Two chain sheaves hang under the crosshead of a forklift's inner mast. Each turns on a stub that sticks out from one side of a lug. Design the lug.

- Datum: sheave axis; x forward, z up.
- The crosshead's underside is at z 71 and runs from x -38 to 82.
- The stub has a 40 mm spigot. The lug's face toward the sheave lies 23.5 mm from the sheave's mid-plane.
- Load: both chain strands pull straight down through the sheave's mid-plane, 17 kN together at each rated lift, and 22 kN if the relief valve opens.
- The load comes on with every lift for the life of the truck, so the joint to the crosshead counts most.
- Two per truck, 400 a year.

The sheave hangs beside its lug, so the pull bends the lug sideways, and thickness matters more than width. I take 30 mm S355 plate, laser-cut, with the stub's hole drilled.

The load then acts 38.5 mm from the lug's middle. At 22 kN that is 847 N m. Just above the hole, which the welded stub fills, the lug is 85 mm wide, so bending gives 847,000 / (85 × 30² / 6) = 66 MPa, the direct pull adds 9, and its offset from the middle of the lug's width 6. That leaves plenty for S355, which yields at 345 MPa in this thickness.

Upward the lug widens to 100 mm, from x -28 to 72, to lengthen the weld. It stops 10 mm short of the crosshead's edges so that the weld can run round. This weld goes right through, because it is loaded at every lift. At 17 kN it sees 17,000 × 38.5 / (100 × 30² / 6) = 44 MPa from bending, 6 from the direct pull and 7 from the 22 mm between the sheave's axis and the weld's middle, 57 in all. Such a joint, left as welded, is rated at 71 MPa for two million cycles, or 53 with a margin of 1.35, so it should last about 1.6 million rated lifts. The lower corners, which carry little, are rounded to 30 mm.

The part in CadQuery (millimetres):

```python
"""Sheave lug."""

import cadquery as cq

INNER_TOP = 1925
STUB_SPIGOT = 40
SHEAVE_Z = 1854
SHEAVE_LUG_T = 30

rise = INNER_TOP - SHEAVE_Z
lug = (
    cq.Workplane("XZ")
    .polyline([(30, -36), (72, rise), (-28, rise), (-38, -36)])
    .close()
    .extrude(SHEAVE_LUG_T / 2, both=True)
    .edges("|Y")
    .edges("<Z")
    .fillet(30)
    .faces("<Y")
    .workplane(origin=(0, 0, 0))
    .hole(STUB_SPIGOT)
)

result = lug
```
